The last gear of a valve drive turns the output shaft through 90° and back with 40 Nm, in a greased but damp gear room. Heights count from the flange of the shaft's lower bush: the shaft has a 30 mm hub with flats 25.95 mm apart from 0 to 16.1 mm, and the upper bush's flange follows at 16.5 mm. The driving pinion has 12 teeth of module 1.5, shifted by +0.3, stands 58.5 mm from the shaft's axis from -1.5 to 10 mm and must be geared down 5.5 to 1; the wheel on top of it starts at 10 mm and reaches to within 30.8 mm of the shaft's axis. With the valve shut, the shaft's flats lie along x; seen from above, the pinion stands 190° anticlockwise from +x, and the shaft turns anticlockwise to open. We need 10,000 a year and have no gear-cutting machines.

A ratio of 5.5 to a 12-tooth pinion means 66 teeth, and the shaft only turns 90°, or 16.5 teeth. The part therefore keeps 21 teeth, which leaves about two spare at each end of the travel. Their shift of -0.3 balances the pinion's and keeps the 58.5 mm centre distance.

Sintered steel, hardened, comes from the press with its teeth finished, so nothing needs cutting. At 40 Nm a tooth carries 40,000 / 49.5 = 808 N. Over 9.2 mm of width, with a form factor of about 0.4, that is 808 / (9.2 × 1.5 × 0.4) = 146 MPa.

The toothed plate is 9.2 mm thick and passes 0.8 mm under the wheel above the pinion. Nearer the shaft there is more height, so a 37 mm hub rises to 16.1 mm and spreads the torque over the full length of the shaft's flats. It also leaves 0.4 mm of end play under the upper bush. Three 13 mm holes take 3.7 cm³ of steel out of the plate.

The part in CadQuery (millimetres):

```python
"""Sector, drawn as it lies with the valve shut.

The flange of the shaft's lower bush, from which the brief counts heights, is at z = 28.5 here.
"""

import math
import cadquery as cq

BUSH_PAD = 27
BUSH_FLANGE = 1.5
HOUSING_Z = 46.5
HUB_D, HUB_FLATS, HUB_Z, HUB_TOP = 30, 26, BUSH_PAD + BUSH_FLANGE, HOUSING_Z - BUSH_FLANGE - 0.4
MODULES, WHEELS, SHIFT = (0.5, 0.5, 0.6, 0.8, 1, 1.5), (42, 51, 54, 51, 54, 66), 0.3
BEARINGS = (-46, -8, 61, 121, 195, 190)  # direction from each wheel to its pinion
SECTOR_TEETH = 21
SECTOR_TOP = 37.7
PHASE = BEARINGS[5] - 45  # turn of the sector


def polar(r, angle):
    return r * math.cos(math.radians(angle)), r * math.sin(math.radians(angle))


def teeth(plane, module, count, shift, backlash=0.1):
    """A 20 degree involute gear with round roots and a tooth on +x; backlash in modules."""
    alpha, pitch = math.radians(20), module * count / 2
    base, tip, root = pitch * math.cos(alpha), pitch + module * (1 + shift), pitch - module * (1.25 - shift)

    def involute(a):
        return math.tan(a) - a

    def half(r):
        return math.degrees(
            (math.pi / 2 + 2 * shift * math.tan(alpha) - backlash / 2) / count
            + involute(alpha)
            - involute(math.acos(base / r))
        )

    start, step = max(base, root + 0.3 * module), 360 / count
    middle = (start + tip) / 2
    gear = plane.moveTo(*polar(start, -half(start)))
    for a in (k * step for k in range(count)):
        gear = (
            gear.threePointArc(polar(middle, a - half(middle)), polar(tip, a - half(tip)))
            .threePointArc(polar(tip, a), polar(tip, a + half(tip)))
            .threePointArc(polar(middle, a + half(middle)), polar(start, a + half(start)))
            .threePointArc(polar(root, a + step / 2), polar(start, a + step - half(start)))
        )
    return gear.close()


span = 180 * SECTOR_TEETH / WHEELS[5]
base_plane = cq.Workplane("XY", origin=(0, 0, HUB_Z))
thickness = SECTOR_TOP - HUB_Z

# the web, with its three holes, bounds the toothed part
web = (
    base_plane.polyline(
        [polar(r, a) for r, a in ((18, -120), (46, -span), (70, -span), (70, 0), (70, span), (46, span), (18, 120))]
    )
    .close()
    .polarArray(33, -35, 70, 3)
    .circle(6.5)
    .extrude(thickness)
)

# D-shaped on two sides, to fit the flats of the hub
bore = (
    base_plane.circle((HUB_D + 0.2) / 2)
    .extrude(HUB_TOP - HUB_Z)
    .intersect(base_plane.rect(2 * HUB_D, HUB_FLATS + 0.16).extrude(HUB_TOP - HUB_Z))
)

result = (
    teeth(base_plane, MODULES[5], WHEELS[5], -SHIFT)
    .extrude(thickness)
    .intersect(web)
    .rotate((0, 0, 0), (0, 0, 1), PHASE)
    .union(base_plane.circle(21).extrude(thickness))
    .union(cq.Workplane("XY", origin=(0, 0, SECTOR_TOP)).circle((HUB_D + 7) / 2).extrude(HUB_TOP - SECTOR_TOP))
    .cut(bore)
)
```
